- Holds a small camera and its tilt servo together, so that both swing between the arms of a fork, inside a clear dome.
- Datum: where tilt axis (y) and line of sight (x) cross. The fork's inner faces are at y = ±19. The dome's inside is a sphere of radius 33.5 mm.
- Servo: body 22.8 × 12.2 mm, centred at x = −5.3, its output on the tilt axis towards +y. Its ears seat at y = 4 and take 2.2 mm tapping screws at x = −19.2 and 8.6. The body reaches to y = −11.9, and its lead, 1.2 mm thick, leaves its underside at x = 4, y = −8.
- At the −y arm, a 3 mm pivot pin on the axis.
- Camera board: 22 × 22 mm, its back at x = 14.5, with 2.2 mm tapping screws at (y, z) = (−9, −9) and (9, 9).
- Tilt from −15 to 75 degrees. Servo stall torque 0.18 N m; everything that swings weighs under 60 g.
- Dry air, warm in sun. 150 a year.

Three joined walls, a servo window and holes from three sides would take several set-ups to machine. At 150 a year, printing in tough resin makes them in one piece.

The servo wall is 7 mm thick, which gives its tapping screws their full length in 1.8 mm holes. Its window is 23.3 × 12.7 mm, a quarter of a millimetre clear of the body on each side. The servo goes in from the +y side, and its lead has to pass the window beside the body: 12.2 + 1.2 = 13.4 mm, which is 0.7 mm too much for the plain window. So the window's lower edge has a notch at x = 4, 4 mm wide and 1.5 mm deep, through the whole wall. It makes the opening 14.2 mm high there, 0.8 mm more than body and lead need; over 4 mm of wall remains below it.

The camera's wall is only 3 mm, with pads that make it 5 where the screws enter. This flat face lies on the printer's platform.

A 6 mm cheek carries the pivot pin in a hole 5 mm deep, and runs 0.5 mm inside the fork's arm. The part is 24 mm high, and 6 mm chamfers at its aft end keep that end within 25 mm of the tilt axis as it swings.

The part in CadQuery (millimetres):

```python
"""Cradle. Carries the tilt servo's case and the camera; the origin is on the tilt axis."""

import cadquery as cq

YOKE_HALF = 19
SERVO_Y, SERVO_HOLES, LENS_X, LENS_HOLES = 4, (-19.2, 8.6), 14.5, [(-9, -9), (9, 9)]
SERVO_WALL, LENS_WALL = 7, 5  # of the cradle, at the screws

cheek = 0.5 - YOKE_HALF
servo_plane = cq.Workplane("ZX", origin=(0, SERVO_Y, 0))
lens_plane = cq.Workplane("YZ", origin=(LENS_X, 0, 0))
cheek_plane = cq.Workplane("XZ", origin=(0, cheek, 0))

cradle = (
    cq.Workplane("XY")
    .polyline([
        (-23.5, SERVO_Y), (11.5, SERVO_Y), (11.5, 12), (LENS_X, 12), (LENS_X, cheek),
        (-5, cheek), (-5, cheek + 6), (11.5, cheek + 6),
        (11.5, SERVO_Y - SERVO_WALL), (-23.5, SERVO_Y - SERVO_WALL),
    ])
    .close()
    .extrude(12, both=True)
)
cradle = cradle.edges("|Z").edges(">X").edges("<Y").fillet(3)
cradle = cradle.faces("<X").edges("|Y").chamfer(6)

cradle = cradle.union(
    lens_plane.pushPoints([(y - 0.5, z) for y, z in LENS_HOLES]).rect(7, 5).extrude(-LENS_WALL)
)
cradle = cradle.cut(
    cq.Workplane("XY").box(23.3, 2 * SERVO_WALL, 12.7).translate((-5.3, SERVO_Y, 0))
)
# a notch 1.5 deep passes the servo's lead
cradle = cradle.cut(
    cq.Workplane("XY").box(4, 2 * SERVO_WALL, 3).translate((4, SERVO_Y, -12.7 / 2))
)

cradle = (
    cradle
    .copyWorkplane(servo_plane).pushPoints([(0, x) for x in SERVO_HOLES]).hole(1.8, SERVO_WALL)
    .copyWorkplane(lens_plane).pushPoints(LENS_HOLES).hole(1.8, LENS_WALL)
    .copyWorkplane(cheek_plane).pushPoints([(0, 0)]).hole(3.1, 5)
)

result = cradle
```
